The 15 mm stainless 304L walls of a vacuum chamber need stiffening from outside, every 335 mm at most.

Each stiffener runs front to back on the wall. Lengths are from the front flange's rear face, heights from the wall's outer face. At 0 it meets the flange, which stands at least 75 mm high and passes on a bending moment from the door post. At 765 mm it meets a rim bar 50 mm high.

Air presses with 0.101 MPa. Two of them under the floor also rest on feet, 90 mm long, centred at 80 and 685 mm; each foot takes 6 kN. The crane lifts the chamber by shackles on the upper ones, 6 kN each. One pattern should serve all places: 280 a year.

One strip carries 0.101 × 335 × 765 = 26 kN. I use a 20 × 70 mm flat on edge, in 304L to weld to the wall. Together with 200 mm of wall it has a section modulus of about 36,800 mm³. Simply supported, that gives 67 MPa, well under the steel's yield.

The front end keeps its full 70 mm, because it takes the post's moment into the flange, and it is welded all round. The rear end drops to 40 mm over a 45° slope, so its weld stays on the 50 mm rim bar. The slope starts at 735 mm, just behind the rear foot's edge at 730.

Two 25 mm holes, 150 mm from the ends, take shackles. With 22.5 mm of metal above each, 6 kN shears it at 7 MPa. All outlines and holes are laser cut in one pass.

The part in build123d (millimetres):

```python
"""Wall rib. Its front end takes the centre post's moment, so it meets the flange at full height and is welded all round.
x runs rearward from the middle of its length, so the front end lies at x = -382.5; y runs outward from the wall's outer face."""

from build123d import *

def grid(xs, ys):
    return [(x, y) for x in xs for y in ys]


def pair(half):
    return (-half, half)


UP = (0, 0, 1)
DOWN = (0, 0, -1)
RIGHT = (1, 0, 0)
UNDER = (Align.CENTER, Align.CENTER, Align.MAX)
CH_D = 835
FLANGE_T = 40
RIM_T = 30
WALL_L = CH_D - FLANGE_T - RIM_T
RIB_T, RIB_H, RIB_TOE = 20, 70, 40
RIB_EYE, RIB_EYE_IN = 25, 150  # for lifting shackles


def outline(points, plane=Plane.XY):
    """A closed outline; a third number rounds that corner."""
    with BuildSketch(plane) as sketch:
        with BuildLine():
            Polyline(*[p[:2] for p in points], close=True)
        make_face()
        for p in points:
            if len(p) > 2:
                fillet(sketch.vertices().sort_by_distance((*p[:2], 0))[0], p[2])
    return sketch.sketch


def at(x, y, z, way=UP, turn=0):
    """A place whose own z looks along way; on upright faces its own y is up."""
    x_dir = RIGHT if way in (UP, DOWN) else Vector(UP).cross(Vector(way))
    return Location(Plane((x, y, z), x_dir, way)) * Rot(0, 0, turn)


def drill(mouths, d, depth, way=UP):
    """Holes into the face that looks along way."""
    with Locations(*[at(*mouth, way) for mouth in mouths]):
        Cylinder(d / 2, depth, align=UNDER, mode=Mode.SUBTRACT)


def level(points, z):
    return [(x, y, z) for x, y in points]


half = WALL_L / 2
with BuildPart() as plate:
    extrude(outline([(-half, 0), (half, 0), (half, RIB_TOE), (half - RIB_H + RIB_TOE, RIB_H), (-half, RIB_H)]), RIB_T / 2, both=True)
    drill(level(grid(pair(half - RIB_EYE_IN), [RIB_H / 2]), RIB_T / 2), RIB_EYE, RIB_T)

result = plate.part
```
